Two toothed belts run side by side on one acetal pulley in a pool cleaner. A rib between the tracks keeps them apart. Each open end of the pulley needs something to stop the belt from walking off.
- Pulley: 46.9 mm over the teeth. Each end has a round recess, 38.9 mm at the mouth and 38.7 mm at its floor, 4.1 mm deep.
- Belt: T5, 4 mm wide on a 4.7 mm track. Its back runs at 48.9 mm diameter.
- A hub and a shaft clip, up to 12 mm across, stand in the middle and must stay reachable.
- At one end a wall stands 3.5 mm beyond the pulley's face at its closest, level with the pulley's underside. A belt 2.2 mm thick has to slip through the gap that is left. At the other end a fixed frame stands 2 mm beyond the face.
- Light side rubbing at 30 rpm, in sandy, chlorinated water. It is never taken off.
- 80,000 a year.

The belt only leans lightly against this part, so a thin ring is enough. I mould it in acetal, which slides well against the belt and can be welded to a pulley of the same material.

The ring is 51 mm across, about 1 mm beyond the belt's back all round. It is 1.2 mm thick, which leaves 2.3 mm to the wall for a 2.2 mm belt, only 0.1 mm to spare, and 0.8 mm to the frame at the other end. Beyond the teeth its inner face leans back by 0.3 mm, so that a belt running in meets a slope and not an edge.

A spigot 2 mm long and 38.8 mm across centres it in the recess. The middle is open at nearly 36 mm, which leaves hub and clip in reach. The same piece fits both ends, turned round.

CAD program (FreeCAD, mm):

```python
"""Pulley flange."""

import math
import FreeCAD as App
import Part
from FreeCAD import Vector

BELT_PITCH = 5
PULLEY_TEETH = 30
PITCH_R = PULLEY_TEETH * BELT_PITCH / (2 * math.pi)
PULLEY_R = PITCH_R - 0.42
FLANGE_T = 1.2
FLANGE_D = 51

PULLEY_RIM = PULLEY_R - 4

rim = PULLEY_RIM - 0.05
corners = [(rim - 1.4, -2), (rim - 0.3, -2), (rim, -1.6), (rim, 0), (PULLEY_R + 0.6, 0), (FLANGE_D / 2, 0.3), (FLANGE_D / 2, FLANGE_T), (rim - 1.5, FLANGE_T)]
outline = Part.makePolygon([Vector(r, 0, z) for r, z in corners + corners[:1]])
flange = Part.Face(outline).revolve(Vector(0, 0, 0), Vector(0, 0, 1), 360)

result = flange
Part.show(result)
```
